Design the cap that closes the front end of a linear slide. It comes off whenever the slide is greased, and people will push on it with their hands.

The datum is the end face of the slide's base, with heights from the base's underside. That face has M3 threads at ±63 mm, height 39, and at ±61.5 mm, height 7.5. These things stand out from it:
- a bearing support, 14 mm out, 68 mm wide up to height 69 and 93 mm wide up to 37, screw heads included;
- the base's floor, 22 mm out, 94 mm wide with 6.5 mm fillets where it leaves the face (107 mm wide there), up to height 13;
- the end of the top cover, 4.5 mm out, 109 mm wide, from height 60.7 to 73.

The body behind is 135 mm wide and 73 mm high, and the cap should carry on its outline. Along each side of the base run a band, sunk 0.8 mm from height 11 to 22.5, and a groove for M3 nuts at height 28.5, 5.7 mm high inside and 5.5 mm deep. The nuts can enter only at this end. Keep within 35 mm of the face. We build 1,200 slides a year, indoors.

A hollow shell that follows the body's outline and carries little load suits a moulding in ABS. The wall is 2.5 mm, or 1.7 mm in the sunk band, and the cap 28.5 mm long, enough to clear the floor's 22 mm. The face is crowned at R500 with 9.5 mm edges, and the outside tapers 1° toward the front so that the cavity draws off.

The four M3 heads sit at the bottom of 6.1 mm recesses, on 2.5 mm of plastic that lies against the base, so tightening them doesn't bend the shell.

A hand on the face would push a thin wall in. Four ribs inside end 0.5 mm short of the bearing support, and under a push they land on it.

A step 5 mm deep takes the top cover's end with 0.5 mm to spare. The underside is open where the base's floor comes through and closes it, but for a slit up to 4 mm wide behind the face. A notch in each side, 7 mm high and 10 mm long, lets nuts into the base's grooves with the cap on.

CAD program (FreeCAD, mm):

```python
"""Front cap."""

import math
import FreeCAD as App
import Part
from FreeCAD import Vector

STROKE = 600
OVERTRAVEL = 10
HOME = -88  # middle of the carriage
TOP_H, EAR_H = 73, 78
BASE_L, BASE_W = 786, 135
SIDE = BASE_W / 2
FOOT_OUT = 65.8
FOOT_H = 5.3
BAND_LOW, BAND_HIGH, BAND_DEEP = 11, 22.5, 0.8
GROOVE_H = 28.5
GROOVE_DEEP = 5.5
TONGUE_W = 94
TONGUE_R = 6.5
PORT_HIGH, PORT_LOW = (63, 39), (61.5, 7.5)  # screws in the base's ends
COVER_L = 802
COVER_LIP_H = 60.7
COVER_GAP = 0.5  # play at each sawn end
CROWN_HALF = 32.5
CROWN_STEP = 0.5
EAVE_IN = 35.5
NUT_FLANGE_T = 10
NUT_FACE = -NUT_FLANGE_T / 2  # from the middle of the carriage
BRACKET_L = 51
BUMPER_L = 25
BUMPER_SEAT = 3
FRONT_STOP_X = HOME - STROKE - OVERTRAVEL + NUT_FACE - BRACKET_L
SUPPORT_X = FRONT_STOP_X - BUMPER_L + BUMPER_SEAT
SUPPORT_L = 24
PLATE_T = 12
CAP_L, CAP_CROWN_R, CAP_EDGE_R, CAP_CORNER_R, CAP_WALL = 28.5, 500, 9.5, 11, 2.5
CAP_DRAFT = 1
CAP_LOW, CAP_SHOULDER, CAP_HIP_H = 1.5, (52.3, 68.6), 44.5
CAP_STEP = COVER_L + 2 * COVER_GAP - PLATE_T - BASE_L  # room for the top cover's end
CAP_RECESS = 6.1
CAP_BOSS, CAP_SEAT, CAP_HOLE, CAP_ROOT_R = 9, 2.5, 3.6, 0.7
CAP_RIB_Y, CAP_RIB_LOW, CAP_RIB_T, CAP_RIB_GAP = (11, 33), 15, 1.2, 0.5  # under a push the ribs land on the front support
CAP_NOTCH_L, CAP_NOTCH_W = 10, 7
PANEL_W, PANEL_H, PANEL_R, PANEL_DEEP = 40, 10, 4, 0.6


def both(*spots):
    """Each spot, and its mirror image across the first coordinate."""
    return [(side * a, b) for a, b in spots for side in (-1, 1)]


def whole(half):
    """A symmetric outline from its right half; a corner is (across, height) or (across, height, radius)."""
    return [*half, *[(-p[0], *p[1:]) for p in reversed(half)]]


CAP_SPOTS = both(PORT_HIGH, PORT_LOW)


def rectangle(y, z, width, height, *radius):
    """The corners of a rectangle round (y, z), counterclockwise."""
    return [(y + a * width / 2, z + b * height / 2, *radius) for a, b in ((-1, -1), (1, -1), (1, 1), (-1, 1))]


def profile(corners, x, inset=0.0):
    """A wire at x through counterclockwise corners, rounded where they give a radius, then moved inwards by inset."""
    spots = []
    for before, corner, after in zip(corners[-1:] + corners[:-1], corners, corners[1:] + corners[:1]):
        point = Vector(x, corner[0], corner[1])
        come = (point - Vector(x, before[0], before[1])).normalize()
        go = (Vector(x, after[0], after[1]) - point).normalize()
        n1, n2 = Vector(0, -come.z, come.y), Vector(0, -go.z, go.y)
        radius = corner[2] if len(corner) > 2 else inset
        centre = point + (n1 + n2) * (radius / (1 + n1.dot(n2)))
        r = radius - inset
        if r > 0:
            middle = (n1 + n2).normalize()
            spots.append([centre - n1 * r, centre - middle * r, centre - n2 * r])
        else:
            spots.append([centre])
    edges = []
    for spot, after in zip(spots, spots[1:] + spots[:1]):
        if len(spot) == 3:
            edges.append(Part.Arc(*spot).toShape())
        edges.append(Part.LineSegment(spot[-1], after[0]).toShape())
    return Part.Wire(edges)


def slot(x, y, z, length, r):
    """A slot's wire at x, with its centres length apart."""
    a, b = y - length / 2, y + length / 2
    return Part.Wire([
        Part.LineSegment(Vector(x, a, z - r), Vector(x, b, z - r)).toShape(),
        Part.Arc(Vector(x, b, z - r), Vector(x, b + r, z), Vector(x, b, z + r)).toShape(),
        Part.LineSegment(Vector(x, b, z + r), Vector(x, a, z + r)).toShape(),
        Part.Arc(Vector(x, a, z + r), Vector(x, a - r, z), Vector(x, a, z - r)).toShape(),
    ])


def drafted(corners, x, length, draft, inset=0.0):
    """A solid from x towards the front, narrowing by the draft."""
    narrow = length * math.tan(math.radians(draft))
    return Part.makeLoft([profile(corners, x, inset), profile(corners, x - length, inset + narrow)], True, True)


def across(points, half):
    """A prism through points (x, z), reaching half to each side."""
    wire = Part.makePolygon([Vector(x, -half, z) for x, z in [*points, points[0]]])
    return Part.Face(wire).extrude(Vector(0, 2 * half, 0))


def crown(inset=0.0):
    """The cylinder whose skin is the cap's crowned face."""
    return Part.makeCylinder(CAP_CROWN_R - inset, 3 * TOP_H, Vector(CAP_CROWN_R - CAP_L, 0, -1.5 * TOP_H))


def cap_form(inset=0.0):
    """The front cap's smooth form, so far inside its skin: a drafted outline, a crowned face and a round edge between them."""
    flare = (SIDE - FOOT_OUT) / FOOT_H
    rise = math.tan(math.radians(CAP_DRAFT))
    corners = [(SIDE - 30 * flare, FOOT_H - 30), (SIDE, FOOT_H), (SIDE, CAP_HIP_H), CAP_SHOULDER, (EAVE_IN, TOP_H - CROWN_STEP)]
    outline = whole([(*corner, CAP_CORNER_R) for corner in corners])
    form = drafted(outline, 0, CAP_L + 2, CAP_DRAFT, inset).common(crown(inset))
    front = min(form.Faces, key=lambda face: face.CenterOfMass.x)
    form = form.makeFillet(CAP_EDGE_R - inset, front.Edges)
    low = CAP_LOW + inset
    below = across([(CAP_L, low - rise * CAP_L), (-2 * CAP_L, low + 2 * rise * CAP_L), (-2 * CAP_L, -TOP_H), (CAP_L, -TOP_H)], BASE_W)
    return form.cut(below)


def cap_skin():
    """All that the cavity forms: the form with its crown strip, band, panel and screw recesses."""
    rise = math.tan(math.radians(CAP_DRAFT))
    # the top cover's raised middle runs on over the cap
    front, top = 1.4 - CAP_L, TOP_H - rise * CAP_L
    strip = across([(0, TOP_H), (front, top), (front, COVER_LIP_H - 1), (0, COVER_LIP_H - 1)], CROWN_HALF)
    strip = strip.makeFillet(CAP_EDGE_R - 1, [e for e in strip.Edges if e.CenterOfMass.distanceToPoint(Vector(front, 0, top)) < 1e-3])
    band = across([(0, BAND_LOW), (0, BAND_HIGH), (-2 * CAP_L, BAND_HIGH + rise * CAP_L), (-2 * CAP_L, BAND_LOW - rise * CAP_L)], BASE_W)
    band = band.cut(cap_form(BAND_DEEP))
    # the sunk panel at the lower edge
    panel = Part.Face(profile(rectangle(0, 0, PANEL_W, 2 * PANEL_H, PANEL_R), -CAP_L - 1)).extrude(Vector(4, 0, 0))
    panel = panel.cut(crown(PANEL_DEEP))
    skin = cap_form().fuse(strip).cut(band).cut(panel)
    wide = CAP_RECESS / 2 + CAP_L * math.tan(math.radians(CAP_DRAFT / 2))
    recesses = [Part.makeCone(CAP_RECESS / 2, wide, CAP_L, Vector(-CAP_SEAT, y, z), Vector(-1, 0, 0)) for y, z in CAP_SPOTS]
    return skin.cut(recesses)


def cap_step():
    """The room in which the top cover's end lies."""
    height = EAR_H - COVER_LIP_H
    return drafted(rectangle(0, COVER_LIP_H - 0.5 + height / 2, BASE_W, height), 0, CAP_STEP, 2 * CAP_DRAFT)


def cap_room():
    """All that the core forms: the hollow round the bosses and ribs, the step for the top cover, the windows and the screw holes."""
    grow = CAP_L * math.tan(math.radians(CAP_DRAFT / 2))
    bosses = []
    for y, z in both((PORT_HIGH[0] + CAP_BOSS, PORT_HIGH[1])):
        ends = [slot(0, y, z, 2 * CAP_BOSS, CAP_BOSS / 2), slot(-CAP_L, y, z, 2 * CAP_BOSS, CAP_BOSS / 2 + grow)]
        bosses.append(Part.makeLoft(ends, True, True))
    for y, z in both((PORT_LOW[0] + CAP_BOSS, PORT_LOW[1] - CAP_BOSS)):
        bosses.append(drafted(rectangle(y, z, 3 * CAP_BOSS, 3 * CAP_BOSS, CAP_BOSS / 2), 0, CAP_L, -CAP_DRAFT / 2))
    for y, z in both((SIDE, GROOVE_H - CAP_NOTCH_W / 2 - 0.9)):  # a rib under each notch
        bosses.append(drafted(rectangle(y, z, 2 * GROOVE_DEEP + 1, 1.4), 0, CAP_L, -CAP_DRAFT / 2))

    rib_x = BASE_L + SUPPORT_X - SUPPORT_L - CAP_RIB_GAP
    ribs = [
        drafted(rectangle(y, z + TOP_H / 2, CAP_RIB_T, TOP_H), rib_x, CAP_L, -CAP_DRAFT / 2)
        for y, z in both(*[(y, CAP_RIB_LOW) for y in CAP_RIB_Y])
    ]

    form = cap_form(CAP_WALL)
    room = form.cut(bosses)
    # the roots of the bosses: edges that neither the form nor a boss had before
    old = Part.Compound(form.Edges + [edge for boss in bosses for edge in boss.Edges])
    roots = []
    for edge in room.Edges:
        middle = Part.Vertex(edge.valueAt((edge.FirstParameter + edge.LastParameter) / 2))
        if edge.CenterOfMass.x < -0.1 and old.distToShape(middle)[0] > 1e-3:
            roots.append(edge)
    room = room.makeFillet(CAP_ROOT_R, roots)
    room = room.cut(ribs)
    room = room.fuse(cap_step())

    # notches at the ends of the grooves
    notches = across([(x, GROOVE_H + side * (CAP_NOTCH_W / 2 + x / 50)) for x, side in ((0, -1), (0, 1), (-CAP_NOTCH_L, 1), (-CAP_NOTCH_L, -1))], BASE_W)
    room = room.fuse(notches)

    # the base's floor comes through the underside
    half = [(0, TONGUE_W / 2 + TONGUE_R + 1), (-TONGUE_R - 1, TONGUE_W / 2 + 0.8), (-CAP_L, TONGUE_W / 2 + 0.4)]
    points = [Vector(x, y, 0) for x, y in half] + [Vector(x, -y, 0) for x, y in reversed(half)]
    window = Part.Face(Part.makePolygon(points + points[:1])).extrude(Vector(0, 0, CAP_LOW + CAP_WALL + 1))
    room = room.fuse(window.common(crown(CAP_WALL)))

    holes = [Part.makeCylinder(CAP_HOLE / 2, CAP_SEAT + 1, Vector(0, y, z), Vector(-1, 0, 0)) for y, z in CAP_SPOTS]
    return room.fuse(holes)


skin, room = cap_skin(), cap_room()
cap = skin.cut(room).removeSplitter()

result = cap
Part.show(result)
```
